- This is the moving jaw of a pipe cutter: a screw pushes it, and it presses two rollers on the pipe.
- Measure x from the screw tip's thrust face, positive toward the pipe, and z from the screw's axis.
- Rollers: 24 mm diameter, 20 mm wide, axes at x 40.95, z +28.5 and -28.5. They may float endways.
- Roller pins: 7.95 mm diameter, head 14 x 9.2 x 4 mm that must not turn, sprung ring 30.6 mm from the head's underside.
- Rail: top at z -47.03, flanges 27.94 wide and 8.94 thick, on a 17 mm spine. Where the jaw lifts off, they lie at x 7.5 to 25.5 and behind -11.5.
- Screw tip: 12 mm diameter, 5.5 long, then a 7 mm neck up to 13 mm from the face. It turns, pushes and pulls, and must come free when the jaw lifts 18 mm.
- Closing stop: a 10 mm screw head, 6 mm high, on the rail's centre line, at x 59 when closed.
- Frame's throat: it rises above the rail's top beyond the rail's front end, up to 18 mm wide. Where the jaw lifts off, with the stop out, it passes z -47 at about x 59 and z -44 at x 64.
- Worst load: 6 kN from the screw, 5.85 kN on each roller.
- Wet, gritty sites. Make 5,000 a year.

Two cheeks joined by a bridge and a foot do the job, and ductile iron cast in sand gives them in one piece with the roller gap cored. It is powder coated outside the fits.

The foot is 76 mm long, so it resists cocking. Its T-slot is 28 x 9 mm, which leaves 0.06 mm of play on the rail and keeps the rollers square. Lips 7 mm thick reach under the flanges, with a gap between them that lets the rail's front length of flange through when the jaw lifts off.

The cheeks are about 6 mm thick. Milled pads 20.7 mm apart give each roller 0.7 mm of float. Each pin bears on at least 3.45 mm of hole, so 2,925 / (8 x 3.45) is 106 MPa, which the iron carries.

The tip lies in a T-slot open toward the rail: the jaw drops over it, and grease goes in the same way. A round seat in the nose takes the stop's head. The roof over the rail is only 5 mm thick, the price of a low jaw.

CAD program (CadQuery, mm):

```python
"""Slide, drawn as it stands on a 60.3 mm pipe.

The origin is the pipe's centre, and x runs away from the pipe: the brief's x is 72 - x here. z is the brief's.
"""

import math
import cadquery as cq

PIPE_D = 60.3
DRAFT, BREAK = 1.5, 0.5
BORE = 8
ROLLER_D, ROLLER_W, ROLLER_Z = 24, 20, 28.5
ROLLER_X = math.sqrt(((PIPE_D + ROLLER_D) / 2) ** 2 - ROLLER_Z**2)
ROLLERS = [(ROLLER_X, ROLLER_Z), (ROLLER_X, -ROLLER_Z)]
HEAD_L = 14
HEAD_W = 9.2
HEAD_H = 4
HEAD_PLAY = 0.3
SEAT_Y, MOUTH = 15, 0.7  # floor of the head's slot, and the chamfer that squeezes the ring into the hole
PAD_D, ROLLER_PAD_D = 15, 13  # machined faces beside the rollers are ROLLER_PAD_D; PAD_D is only the default in pads()
ROLLER_PLAY = 0.35  # at each end: the rollers float on their pins, and the cutting wheel, in the frame, alone keeps the track
ROLLER_PAD_Y = ROLLER_W / 2 + ROLLER_PLAY
PAD_MOUTH = 0.5  # the ring springs open beside the roller, and this chamfer in each pad closes it again
EDGE_R = 3
WAY_Z = -47
WAY_W = 28
WAY_H = 9
WAY_NECK = 20
SLIDE_X, CHEEK_Y, NOSE_R, SWEEP_R, NOTCH_X, TOE_ANGLE = 82, 17, 10, 60, 27, 155
EYE_D, EYE_Y = 19, 18.5
FOOT_X, TOE_TOP, HEEL_TOP, FOOT_BOTTOM, FOOT_Y, FOOT_R = 6, -43, -39, -63, 20, 4.5
LIP_GAP, LIP_GAP_W, LIP_GAP_R = (45, 66), WAY_W + 2, 4.5
HOLLOW = [(-4, -42), (70, -42), (71, -51), (96, -51), (96, -10), (62, -10), (62, 12), (45, 26), (45, 46), (12, 46), (-4, 0)]
HOLLOW_Y, HOLLOW_R = 11, 2
SOCKET_X, SOCKET_BOSS_D, SOCKET_BOSS_L = 84, 32, 22
SOCKET_L, END_PLAY, TIP_PLAY = 12, 0.5, 0.25  # the screw's tip lies in a T-slot that is open toward the rail, and is greased from there
CLOSE = 30
LIFT = 18
STOP_X = -17
STOP_HEAD_D = 10
STOP_HEAD_H = 6
STOP_SEAT_R = STOP_HEAD_D / 2 + 0.25  # a seat in the slide's nose takes the stop's head
STOP_SEAT_X, NOSE_TOP = STOP_X + CLOSE + STOP_HEAD_D / 2 - STOP_SEAT_R, WAY_Z + STOP_HEAD_H + 1
TIP_D = 12
TIP_L = 5.5
NECK_D = 7
TIP_X = SOCKET_X - SOCKET_L


def pads(places, face_y, wall_y, d=PAD_D):
    """Round pads on both walls of a cored gap."""
    return (
        cq.Workplane("XZ", origin=(0, -face_y, 0))
        .pushPoints(places)
        .circle(d / 2)
        .extrude(wall_y + 1 - face_y, taper=-DRAFT)
        .mirror("XZ", union=True)
    )


def pin_seats(places, pad_y, run=0):
    """What is cut for a pin: the reamed hole with its chamfers, a slot that keeps the head from turning, and a countersink for the ring."""
    r = BORE / 2
    seat = (
        cq.Workplane("XY")
        .polyline([
            (0, -SEAT_Y),
            (r + MOUTH, -SEAT_Y),
            (r, -SEAT_Y + MOUTH),
            (r, -pad_y - PAD_MOUTH),
            (r + PAD_MOUTH, -pad_y),
            (r + PAD_MOUTH, pad_y),
            (r, pad_y + PAD_MOUTH),
            (r, SEAT_Y),
            (r + HEAD_H, SEAT_Y + HEAD_H),
            (0, SEAT_Y + HEAD_H),
        ])
        .close()
        .revolve(360, (0, 0, 0), (0, 1, 0))
    )
    slot = (
        cq.Workplane("XZ", origin=(-run / 2, -SEAT_Y, 0))
        .slot2D(HEAD_L + HEAD_PLAY + run, HEAD_W + HEAD_PLAY)
        .extrude(HEAD_H)
    )
    seat = seat.union(slot)
    seats = cq.Workplane("XY")
    for x, z in places:
        seats = seats.add(seat.translate((x, 0, z)).vals())
    return seats.combine()


def drafted(side, half_width, edge_r):
    """A side view drawn out to both sides of the parting, with draft and round edges."""
    return (
        side.extrude(half_width, both=True, taper=DRAFT)
        .faces("<Y or >Y")
        .edges()
        .fillet(edge_r)
    )


def slide_casting():
    outer, inner = (cq.Vector(x, z) for x, z in ROLLERS)
    sweep_x = SLIDE_X - SWEEP_R
    sweep = cq.Vector(sweep_x, ROLLER_Z - math.sqrt((SWEEP_R - NOSE_R) ** 2 - (ROLLER_X - sweep_x) ** 2))
    crown = outer + (outer - sweep).normalized() * NOSE_R
    throat = outer + (cq.Vector(NOTCH_X, 0) - outer).normalized() * NOSE_R
    toe_angle = math.radians(TOE_ANGLE)
    toe = inner + cq.Vector(math.cos(toe_angle), math.sin(toe_angle)) * NOSE_R
    bottom = WAY_Z - WAY_H
    side = (
        cq.Workplane("XZ")
        .moveTo(SLIDE_X, bottom)
        .lineTo(SLIDE_X, sweep.y)
        .tangentArcPoint((crown.x, crown.y), relative=False)
        .tangentArcPoint((throat.x, throat.y), relative=False)
        .tangentArcPoint((throat.x, -throat.y), relative=False)
        .tangentArcPoint((toe.x, toe.y), relative=False)
        .lineTo(toe.x + (toe.y - bottom) * math.tan(toe_angle), bottom)
        .close()
    )
    cheek = drafted(side, CHEEK_Y, EDGE_R)

    boss = (
        cq.Workplane("YZ", origin=(SOCKET_X, 0, 0))
        .circle(SOCKET_BOSS_D / 2)
        .extrude(-SOCKET_BOSS_L)
        .edges(">X")
        .fillet(EDGE_R + 1)
    )

    def in_corner(edge):
        """Whether an edge runs where the boss meets the cheek."""
        middle = cq.Vertex.makeVertex(*edge.positionAt(0.5).toTuple())
        return max(middle.distance(boss.val()), middle.distance(cheek.val())) < 1e-3

    casting = boss.union(cheek).edges().filter(in_corner).fillet(EDGE_R)

    foot = (
        cq.Sketch()
        .polygon([
            (FOOT_X, FOOT_BOTTOM),
            (SLIDE_X, FOOT_BOTTOM),
            (SLIDE_X, HEEL_TOP),
            (FOOT_X, TOE_TOP),
            (FOOT_X, FOOT_BOTTOM),
        ])
        .vertices("<X")
        .fillet(FOOT_R + 1)
    )
    eyes = cq.Workplane("XZ").pushPoints(ROLLERS).circle(EYE_D / 2)
    return (
        casting
        .union(drafted(cq.Workplane("XZ").placeSketch(foot), FOOT_Y, FOOT_R))
        .union(drafted(eyes, EYE_Y, 1))
    )


def slide_hollow():
    """The cored room between the cheeks."""
    side = cq.Sketch().polygon(HOLLOW + HOLLOW[:1]).vertices().fillet(2 * HOLLOW_R)
    return drafted(cq.Workplane("XZ").placeSketch(side), HOLLOW_Y, HOLLOW_R)


slide = (
    slide_casting()
    .cut(slide_hollow())
    .union(pads(ROLLERS, ROLLER_PAD_Y, HOLLOW_Y, ROLLER_PAD_D))
    .cut(pin_seats(ROLLERS, ROLLER_PAD_Y))
)

# T-slot
neck_h = WAY_Z - FOOT_BOTTOM + 1
for width, height in (WAY_W, WAY_H), (WAY_NECK, neck_h):
    slide = slide.cut(
        cq.Workplane("YZ").center(0, WAY_Z - height / 2).rect(width, height).extrude(SOCKET_X)
    )

lip_gap = (
    cq.Workplane("XY", origin=(sum(LIP_GAP) / 2, 0, WAY_Z - WAY_H + BREAK))
    .rect(LIP_GAP[1] - LIP_GAP[0], LIP_GAP_W)
    .extrude(-WAY_H)
    .edges("|Z")
    .fillet(LIP_GAP_R)
)
slide = slide.cut(lip_gap)

# the nose clears the frame's throat, and seats on the stop
for x, r in (FOOT_X, WAY_NECK / 2), (STOP_SEAT_X, STOP_SEAT_R):
    slide = slide.cut(cq.Workplane("XY", origin=(x, 0, WAY_Z)).circle(r).extrude(NOSE_TOP - WAY_Z))

# T-slot for the screw's tip and neck
for d, length in (TIP_D, TIP_L + END_PLAY), (NECK_D, SOCKET_L):
    width = d + 2 * TIP_PLAY
    slide = slide.cut(
        cq.Workplane("YZ", origin=(TIP_X, 0, -LIFT / 2)).slot2D(LIFT + width, width, 90).extrude(length)
    )

result = slide
```
